- Closes the cable box on the side of a robot's elbow, and takes in the cable conduit from below.
- Datum: elbow axis, x forward, z up; h is the height outward from the joint face; mm.
- Joint face: x 99 to 246, z 112 to 269, with rounded corners. M5 threads at (150, 261), (193, 261), (238, 222), (238, 160), (193, 120) and (112, 222).
- Inside, plugs and air tubes stand up to h 42.
- Conduit: Ø36, enters at (98, 112) with its centre at h 26, and rises forward at 45°.
- A split rubber insert, 44 × 44 × 20 long, seals the conduit. A loose saddle plate, 72 × 24 × 5, shuts it in from the joint side, with two M4 threads 56 apart.
- The elbow moves; the conduit tugs lightly. IP54.
- 800 a year.

A deep shell with screw posts and a slanting cable entry suits a sand casting in A356 over one core; at 800 a year a die would be hard to repay.

The cover is 52 mm deep with a 5 mm front wall, so 5 mm remain over the air tubes. Its sides slope inward from the rim, which lets the pattern draw. Six posts hold the screws. Each has 9 mm of metal under the head and a 12 mm recess, so short M5 screws reach the housing and their heads lie mostly sunk.

The conduit lies in a channel open toward the joint face, so the cover lifts away without threading anything through it. The insert's pocket is 42 mm square, which squeezes the rubber 1 mm on each side. The saddle lies flush in a 5 mm recess, and two long M4 screws from outside draw it up. Left dry, the 0.3 mm gap round it leads from the open air past the insert into the box, which misses IP54. So the saddle too is bedded on sealant, which fills the gap, and the rim's sealant runs on across the saddle's back. To free the conduit later, the cover is first drawn a little off the housing; the M4 screws, slackened two turns and tapped, then push the saddle off its bed. The whole rim is faced in one cut, to seat on sealant.

The part in CadQuery (millimetres):

```python
"""Elbow cover. The joint face lies at y = -136, and the brief's h runs from it toward -y."""

import math
import cadquery as cq

DRAFT = 1.5  # degrees, on all sand castings
STOCK = 2  # on cast faces that are machined


def near(y):
    """A face that looks to -y, outward; its own axes are x, z."""
    return cq.Workplane("XZ", origin=(0, y, 0))


def corners(*points):
    """An outline from its corners (u, v, radius), anticlockwise: a list of arcs (u, v, radius)."""
    arcs = []
    for before, (u, v, r), after in zip(points[-1:] + points[:-1], points, points[1:] + points[:1]):
        a, b = (cq.Vector(p[0] - u, p[1] - v, 0).normalized() for p in (before, after))
        centre = cq.Vector(u, v, 0) + (a + b).normalized() * (r / math.sin(math.acos(a.dot(b)) / 2))
        arcs.append((centre.x, centre.y, r))
    return arcs


def oblong(u0, v0, u1, v1, r):
    return corners((u0, v0, r), (u1, v0, r), (u1, v1, r), (u0, v1, r))


def tangents(arcs, inset=0):
    """The straight from each arc of an outline to the next, as its two ends."""
    runs = []
    for (u0, v0, r0), (u1, v1, r1) in zip(arcs, arcs[1:] + arcs[:1]):
        way = math.atan2(v1 - v0, u1 - u0) - math.acos((r0 - r1) / math.hypot(u1 - u0, v1 - v0))
        runs.append([(u + (r - inset) * math.cos(way), v + (r - inset) * math.sin(way)) for u, v, r in ((u0, v0, r0), (u1, v1, r1))])
    return runs


def outline(work, arcs, inset=0):
    """The wire of an outline of arcs and their tangents."""
    runs = tangents(arcs, inset)
    work = work.moveTo(*runs[0][0])
    for (_, end), (after, _) in zip(runs, runs[1:] + runs[:1]):
        work = work.lineTo(*end).tangentArcPoint(after, relative=False)
    return work.close()


def loft(*outlines):
    return cq.Workplane(obj=cq.Solid.makeLoft([o.val() for o in outlines], True))


CLEAR = {4: 4.5, 5: 5.5}  # ISO 273 medium

CONDUIT_D = 36
SIDE_BOX_Y = -136
COVER_Y = -188
SIDE_BOX = corners((99, 110, 34), (248, 110, 52), (248, 271, 50), (99, 271, 14))
COVER_FACE = corners((104, 131, 19), (212, 140, 27), (212, 245, 27), (104, 245, 13))
COVER_SPOTS = [(150, 261), (193, 261), (238, 222), (238, 160), (193, 120), (112, 222)]
SPOUT = cq.Plane((98, -162, 112), (1, 0, -1), (1, 0, 1))  # its mouth; z runs up the conduit
SPOUT_FACE = cq.Plane((98, SIDE_BOX_Y, 112), (1, 0, -1), (0, -1, 0))  # x across the conduit, y along it
SADDLE_SPOTS, SADDLE_T, SPOUT_DUCT, SPOUT_SEAL_AT, SEAL_L = [(-28, 14), (28, 14)], 5, 42, 4, 20


def spout_face(offset):
    return cq.Workplane(SPOUT_FACE).workplane(offset=offset)


def side_cover_body():
    cover = loft(
        outline(near(SIDE_BOX_Y + STOCK), SIDE_BOX, 2),
        outline(near(SIDE_BOX_Y - 6), SIDE_BOX, 2.5),
        outline(near(COVER_Y), COVER_FACE),
    )
    cover = cover.faces("<Y").edges().fillet(9)
    spout = outline(spout_face(-STOCK), oblong(-43, -2, 43, 42, 5)).extrude(54, taper=DRAFT)
    return cover.union(spout.faces("<Y").edges().fillet(3))


def side_cover_room():
    room = loft(
        outline(near(SIDE_BOX_Y + STOCK), SIDE_BOX, 7),
        outline(near(COVER_Y + 5), COVER_FACE, 5),
    )
    room = room.faces("<Y").edges().fillet(4)
    for x, z in COVER_SPOTS:
        room = room.cut(cq.Solid.makeCone(17 / 2, 21 / 2, 56, cq.Vector(x, SIDE_BOX_Y + STOCK, z), cq.Vector(0, -1, 0)))
    # the spout's block, drawn from outside, so its second axis runs down the conduit
    outside = cq.Workplane(cq.Plane((98, SIDE_BOX_Y - 53, 112), (1, 0, -1), (0, 1, 0)))
    room = room.cut(outline(outside, oblong(-46, -32, 46, 4, 5)).extrude(53 + STOCK, taper=DRAFT))
    bed = outline(cq.Workplane(SPOUT).workplane(offset=-4), [(-18, 32, 1), (0, 0, CONDUIT_D / 2), (18, 32, 1)])
    return room.union(bed.extrude(52))  # bed of the conduit


rim = cq.Workplane(origin=(64, SIDE_BOX_Y, 78)).box(186, STOCK + 3, 199, centered=False)
# the saddle has 0.3 of room all round in its recess, and is bedded on sealant that fills it
saddle = outline(spout_face(0), oblong(-36.3, 1.7, 36.3, 26.3, 4.3)).extrude(SADDLE_T)
seal = outline(
    spout_face(SADDLE_T), oblong(-SPOUT_DUCT / 2, SPOUT_SEAL_AT, SPOUT_DUCT / 2, SPOUT_SEAL_AT + SEAL_L, 5.5)
).extrude(SPOUT_DUCT)

piece = side_cover_body().cut(side_cover_room()).cut(rim).cut(saddle).cut(seal)

# screws of the cover, then of the saddle
piece = piece.copyWorkplane(near(SIDE_BOX_Y - 9 - 45)).pushPoints(COVER_SPOTS).cboreHole(CLEAR[5], 12, 45)
piece = piece.copyWorkplane(spout_face(SADDLE_T + 40 + 8)).pushPoints(SADDLE_SPOTS).cboreHole(CLEAR[4], 8, 8)

result = piece
```
